The push rod that raises a wheelchair's leg rest needs an anchor under the front cross tube of the seat. The tube is 25 mm square, and the rod's 12 mm pin lies 59.5 mm below its underside, in line with its middle. The rod ends in a fork with a 12.4 mm gap that is open for 25 mm behind the pin. If the rider stands on the lowest footplates, the rod loads the pin with 7,300 N at 54° to the tube's underside; with the legs raised the load is about 1,600 N, nearly parallel to it. The rod is rated at 8,000 N and peaks at 10,000 N. The place is exposed to splashes. Yearly need: 600.

I make the anchor a single 12 mm plate of S355, which fills the fork with 0.4 mm of play. Laser cutting gives the outline, and the 12 mm hole is reamed. The plate is welded to the tube all round and painted with the frame, which protects it from the splashes.

The foot spans the tube's whole 25 mm face, so the thrust reaches both side walls and doesn't dish the face between them. From there the plate runs almost straight to a 12 mm radius round the pin, small enough to turn in the fork.

Bending is greatest at the foot. With the rider standing, 7,300 × cos 54° × 59.5 / (12 × 25² / 6) = 204 MPa, and the direct load adds about 20 MPa, against a yield of 355 MPa. With the legs raised, 1,600 N gives 76 MPa. A jammed leg rest is another matter: some 7,500 N parallel to the tube would reach yield, and the rod's peak of 10,000 N would give 476 MPa. So I ask the controller's designer to limit the motor's current, so that the rod pushes or pulls with no more than 5,000 N whenever it moves the leg rest. That is about three times what the raised legs need, and gives 238 MPa at most. The standing rider's 7,300 N rests on the rod's load brake, not on its motor, so the limit doesn't affect it.

CAD program (OpenSCAD, mm):

```openscad
// Rest rod lug.
//
// Drawn in the seat's axes, x rearward and y up: the tube's middle lies at x = -310 and its underside at y = -18.

$fn = 96;

LUG_T = 12;
LUG_R = 13;
PIN_D = 12;
LEG_ANGLE = 111;
TUBE = 25;
SEAT_TUBE_UP = -5.5;
SEAT_CROSS = [-310, -116, 0, -213];  // x of the seat's cross tubes; the lug hangs under the first
SEAT_UNDER = SEAT_TUBE_UP - TUBE / 2;
LEG_HINGE = [-350, -40];

function polar(origin, radius, angle) = origin + radius * [cos(angle), sin(angle)];

eye = polar(LEG_HINGE, 55, 68 - LEG_ANGLE);

linear_extrude(LUG_T, center = true)
    difference() {
        hull() {
            polygon([
                [SEAT_CROSS[0] - TUBE / 2, SEAT_UNDER],
                eye,
                [SEAT_CROSS[0] + TUBE / 2, SEAT_UNDER]
            ]);
            translate(eye) circle(LUG_R - 1);
        }
        translate(eye) circle(d = PIN_D);
    }
```
